- Guides a spring-loaded earthing brush that presses up on a turning steel plate. Four serve each welding turntable, so 240 are needed a year.
- Datum: the lower face of the insulator that carries it, heights upward.
- Insulator: M48 x 1.5 thread from 0 to 16 mm, then a 49 mm bore up to 82 mm. Screw washers below it leave a 68 mm circle free.
- Plate: its underside runs at 100 mm.
- Brush: 35.9 mm across, 45 mm long, lower end at 55 mm when new. It must slide freely through 10 mm of wear.
- Spring: 26 mm outside, 21.6 mm inside, seated at 5 mm, about 55 N.
- Stem: 15.9 mm copper, leaving downward through the spring. An M12 nut on it, 18 mm across flats, must stop the brush when it is worn out.
- The stem carries the current. Air is damp and dusty.

A brush that sticks stops carrying current, so the bore decides this part. It is 36 H8, about 0.1 mm over the brush, and smooth to Ra 1.6. Brass doesn't rust, so the bore stays free in damp air, and it cuts easily from bar.

The holder is 106 mm long and ends 6 mm under the plate. It guides 39 mm of a new brush and still 29 mm of a worn one.

The 17 mm floor seats the spring and guides the stem. Its hole, also 17 mm, gives the stem 1.1 mm of play but doesn't let the 18 mm nut through, so the floor is the wear stop too. Guide, bore and thread are turned in one chucking, which keeps them in line.

The 56 mm head seats against the insulator, inside the screw washers, and has two flats 50 mm apart for a spanner. A relief behind the thread lets the head seat fully.

CAD program (CadQuery, mm):

```python
"""Brush holder. z = 0 is the head's lower face, 12 mm below the insulator's lower face."""

import cadquery as cq

EDGE, LEAD_IN = 0.5, 1
BRUSH_D = 36
HOLDER_D = 45
HOLDER_THREAD = 48
HOLDER_HEAD = 56
HOLDER_HEAD_H = 12
HOLDER_FLOOR = 17
INSULATOR_T = 16
HOLDER_L = 106
HOLDER_FLATS = 50
HOLDER_GUIDE = 17
HOLDER_THREAD_FROM, HOLDER_THREAD_TO = HOLDER_HEAD_H + 3.15, HOLDER_HEAD_H + INSULATOR_T + 2

head, thread, body, bore = HOLDER_HEAD / 2, HOLDER_THREAD / 2, HOLDER_D / 2, BRUSH_D / 2
piece = (
    cq.Workplane("XZ")
    .polyline([(HOLDER_GUIDE / 2, 0), (head - LEAD_IN, 0), (head, LEAD_IN), (head, HOLDER_HEAD_H), (body, HOLDER_HEAD_H),
               (body, HOLDER_THREAD_FROM), (thread, HOLDER_THREAD_FROM), (thread, HOLDER_THREAD_TO - thread + body),
               (body, HOLDER_THREAD_TO), (body, HOLDER_L - EDGE), (body - EDGE, HOLDER_L), (bore + EDGE, HOLDER_L),
               (bore, HOLDER_L - EDGE), (bore, HOLDER_FLOOR), (HOLDER_GUIDE / 2, HOLDER_FLOOR)])
    .close()
    .revolve(360, (0, 0, 0), (0, 1, 0))
)
flats = cq.Workplane("XY").box(HOLDER_FLATS, 2 * HOLDER_HEAD, HOLDER_L, centered=(True, True, False))
piece = piece.intersect(flats)  # spanner flats

result = piece
```
